This is the pressure tube of an air cylinder, in which a piston runs at up to 800 mm/s.

Taking one end face as datum, the two caps seat at 0 and 88 mm. Each has a 49.9 mm spigot that enters by 7 mm, with an O-ring of 1.5 mm cord in a groove from 3.3 to 5.4 mm inside the end. The bore is 50 mm. The piston seal measures 51.5 mm across before it goes in, and must enter from either end without being cut.

Four tie rods, 5.3 mm thick on a 47 mm square, pass outside and clamp the tube with 20 kN in all. Keep within 60 mm diameter to clear them. Switches on those rods must sense a magnet on the piston through the wall.

Pressure is 1.0 MPa, proof 1.5 MPa, at -20 to 70 °C. We need 50,000 a year.

The magnet has to be sensed through the wall, so the tube must not be magnetic. Drawn 6063-T6 tube comes with its bore to size and needs only sawing, facing and chamfering. Hard anodising gives the bore a surface that withstands the piston's rings.

With 55 mm outside, the wall is 2.5 mm. Hoop stress at proof pressure is 1.5 × 50 / (2 × 2.5) = 15 MPa, so pressure doesn't set the wall; the end faces do. Each mouth has a lead-in 2.8 mm long at 20°, which opens it to 52 mm for the 51.5 mm seal. That leaves a ring of 249 mm² on the cap, where 20 kN gives 80 MPa. A much thinner wall would have little seat left.

The lead-in ends 0.5 mm before the cap's O-ring groove, so the O-ring seals on the straight bore.

The model, in CadQuery:

```python
"""Barrel."""

import math
import cadquery as cq

BORE = 50
STROKE = 50
BODY_L = 93 + STROKE
BARREL_OD = 55
BARREL_LEAD = 2.8  # opens the mouth to 52 for the piston seal, which is 51.5 across when stretched into its groove
LEAD_ANGLE = 20  # of most lead-ins for a seal
CAP_T = 27.5
BARREL_L = BODY_L - 2 * CAP_T
LEAD_SLOPE = math.tan(math.radians(LEAD_ANGLE))

mouth_r = BORE / 2 + BARREL_LEAD * LEAD_SLOPE

result = (
    cq.Workplane("XZ")
    .polyline(
        [
            (mouth_r, 0),
            (BARREL_OD / 2, 0),
            (BARREL_OD / 2, BARREL_L),
            (mouth_r, BARREL_L),
            (BORE / 2, BARREL_L - BARREL_LEAD),
            (BORE / 2, BARREL_LEAD),
        ]
    )
    .close()
    .revolve(360, (0, 0, 0), (0, 1, 0))
)
```
